- Holds a reactor coil firmly on its core limb, against a hum at 120 Hz. One goes in at the front and one at the back of each limb.
- It fills the 2.95 mm space between a flat steel strap, 25 mm wide, and the inner wall of the coil's paper tube. That wall is flat over 33 mm.
- The tube is 114 mm high. The piece is driven in from the top, and must not stand out at either end.
- The tube's rim is 1.5 mm paper and must not be torn as the piece starts.
- It lies beside magnetic gaps and between earthed steel and a live coil, so it may neither conduct nor attract.
- Class H heat; the whole unit is varnished and baked afterwards.
- 12,000 a year.

Pultruded glass-polyester strip suits this: stiff along its length for driving, insulating, non-magnetic and available in class H. Sawing it to length is the whole process.

The strip is 3 mm thick in a 2.95 mm space, so it grips by 0.05 mm and the soft paper wall gives. Tubes vary, and the fitter can pick thicker or thinner strip. A width of 20 mm stays on both flats, clear of the tube's rounded corners.

It is 110 mm long, so it supports nearly the full height. Driven flush with the top rim, it ends 4 mm inside the bottom.

The leading end has one slanted saw cut on the tube's side, running back 5.2 mm over the full thickness. The thin edge slips under the rim and pushes the paper outwards. The strap's side stays flat. Varnish then locks it.

The model, in FreeCAD:

```python
"""Wedge. Its nose is bevelled on the side of the tube, so that it starts under the rim."""

from math import radians, tan

import FreeCAD as App
import Part
from FreeCAD import Vector

WEDGE_W, WEDGE_L, WEDGE_T, WEDGE_BEVEL = 20, 110, 3, 60

x = -WEDGE_W / 2
profile = Part.makePolygon([
    Vector(x, 0, 0),
    Vector(x, WEDGE_L, 0),
    Vector(x, WEDGE_L, WEDGE_T),
    Vector(x, WEDGE_T * tan(radians(WEDGE_BEVEL)), WEDGE_T),
    Vector(x, 0, 0),
])
wedge = Part.Face(profile).extrude(Vector(WEDGE_W, 0, 0))

result = wedge
Part.show(result)
```
